A moulded plastic cover closes the belt drive on the flat side of a robot's forearm, and dust and splashes must stay out to IP54. This part fills the joint under the cover's rim, which is 2 mm thick. Taking the wrist axis as datum, the rim is a half circle of 40 mm radius round it. Its sides then run 80 mm apart to 238 mm from the axis and taper to 60 mm apart at the square end, 288 mm away. The two corners there have a radius of 6 mm, and the sides bend into the taper on a radius of 150 mm. Feet on the cover hold the rim 1 mm off the metal. The nearest foot inside lies 9 mm from the rim's outer edge. The plastic is light and bends easily, so the seal must press softly. Yearly need: 1,000.

A solid rubber gasket would bow a thin plastic rim between its screws. Closed-cell foam yields at a low pressure and doesn't soak up coolant. It is 1.5 mm thick, so the 1 mm gap squeezes it by a third and still seals where the moulding is a little warped.

The seal is one closed ring that follows the rim, cut on a steel-rule die. With no joint there is no corner to leak. The band is 3.5 mm wide: the 2 mm rim sits on it with 1.5 mm to spare inside. The screws lie within the ring, so it has no holes. A self-adhesive back keeps this narrow, limp ring in place on the metal while the cover goes on.

CAD program (CadQuery, mm):

```python
"""Belt cover seal. The wrist axis passes through x = -660, y = 0, and the face on the metal is z = 0."""

import cadquery as cq

FOREARM_LENGTH = 660
FOAM_THICK = 1.5
COVER_HALF = 40
FOAM_WIDTH = 3.5
BELT_COVER_END, COVER_END_HALF = -372, 30


def cover_outline(end, inset=0):
    """The cover's outline drawn in by inset, with rounded corners."""
    tip, half, end_half = inset - FOREARM_LENGTH - COVER_HALF, COVER_HALF - inset, COVER_END_HALF - inset
    return (
        cq.Sketch()
        .polygon([
            (tip, -half),
            (end - 50, -half),
            (end - inset, -end_half),
            (end - inset, end_half),
            (end - 50, half),
            (tip, half),
            (tip, -half),
        ])
        .vertices(">>X[1]").fillet(150).reset()
        .vertices(">X").fillet(6 - inset).reset()
        .vertices("<X").fillet(half - 0.5).reset()
    )


def gasket(outside, window, thick):
    """A flat seal."""
    opening = cq.Workplane("XY").placeSketch(window).extrude(thick)
    return cq.Workplane("XY").placeSketch(outside).extrude(thick).cut(opening)


result = gasket(cover_outline(BELT_COVER_END), cover_outline(BELT_COVER_END, FOAM_WIDTH), FOAM_THICK)
```
